An upright rod keeps circuit boards from sliding out of a rack in transport. It is taken out by hand.

- It stands between two steel plates, 550 mm apart inside, each with a 6 mm hole in 1.5 mm of sheet.
- Below, a 5 x 12 mm steel dowel is fixed in the rod and projects 2.5 mm into the base.
- Above, a spring plunger enters the top plate. From the plate down it has a collar 8 mm across and 5 mm high, a neck 4.6 mm across and 7.5 mm long, and a piston 5.9 mm across and 8 mm long. Pulling it down 4 mm frees the rod.
- The plunger's spring is 5.5 mm across and 22 mm long as fitted. Plunger and spring must stay captive in the rod.
- Boards push with 100 N at mid-height.
- 6,000 a year, which doesn't pay for a mould or press tool.

Bending sets the diameter. At 8 mm, 100 N in the middle of 550 mm gives 13,750 / 50.3 = 273 MPa and a bow of 8.4 mm. At 6 mm it would be 648 MPa and 26 mm. Cold-drawn C45 bar takes the stress as it comes, so the rod is sawn, drilled and zinc plated without hardening.

It is 550 - 5 - 4 = 541 mm long, which leaves the plunger its 4 mm. The upper end has a 6 mm bore, 33.5 mm deep, for piston and spring. Once they are in, the last 2.5 mm of the thin wall is crimped to a 4.8 mm mouth. The neck passes through it and the piston can't.

The lower end is bored 4.98 mm wide and 9.5 mm deep, so the dowel presses in and 2.5 mm stands out.

The part in FreeCAD (millimetres):

```python
"""Stop rod. Stands on z = 0; the mouth at the top is rolled in behind the plunger."""

import FreeCAD as App
import Part
from FreeCAD import Vector

HEIGHT = 570
RIM = 10
ROD_D = 8
SPIGOT_D, SPIGOT_L, ROD_PIN_L, PIN_PRESS = 5, 2.5, 12, 0.02  # the dowel is pressed home in a reamed hole
ROD_LIFT, ROD_BORE, CRIMP_L, CRIMP = 4, 6, 2.5, 0.6
PLUNGER_COLLAR = 5
NECK_L = 7.5
PISTON_L = 8
SPRING_L = 22
INSIDE = HEIGHT - 2 * RIM
ROD_PIN_DEPTH = ROD_PIN_L - SPIGOT_L
PLUNGER_L = PLUNGER_COLLAR + NECK_L + PISTON_L
ROD_L = INSIDE - PLUNGER_COLLAR - ROD_LIFT
SPRING_Z = INSIDE - PLUNGER_L - SPRING_L
crimp = CRIMP

outside, bore, seat = ROD_D / 2, ROD_BORE / 2, (SPIGOT_D - PIN_PRESS) / 2
points = [(0, ROD_PIN_DEPTH), (seat, ROD_PIN_DEPTH), (seat, 0), (outside, 0),
          (outside, ROD_L - CRIMP_L), (outside - crimp, ROD_L), (bore - crimp, ROD_L),
          (bore, ROD_L - CRIMP_L), (bore, SPRING_Z), (0, SPRING_Z)]
profile = Part.makePolygon([Vector(x, 0, z) for x, z in points + points[:1]])
rod = Part.Face(profile).revolve(Vector(0, 0, 0), Vector(0, 0, 1), 360)

result = rod
Part.show(result)
```
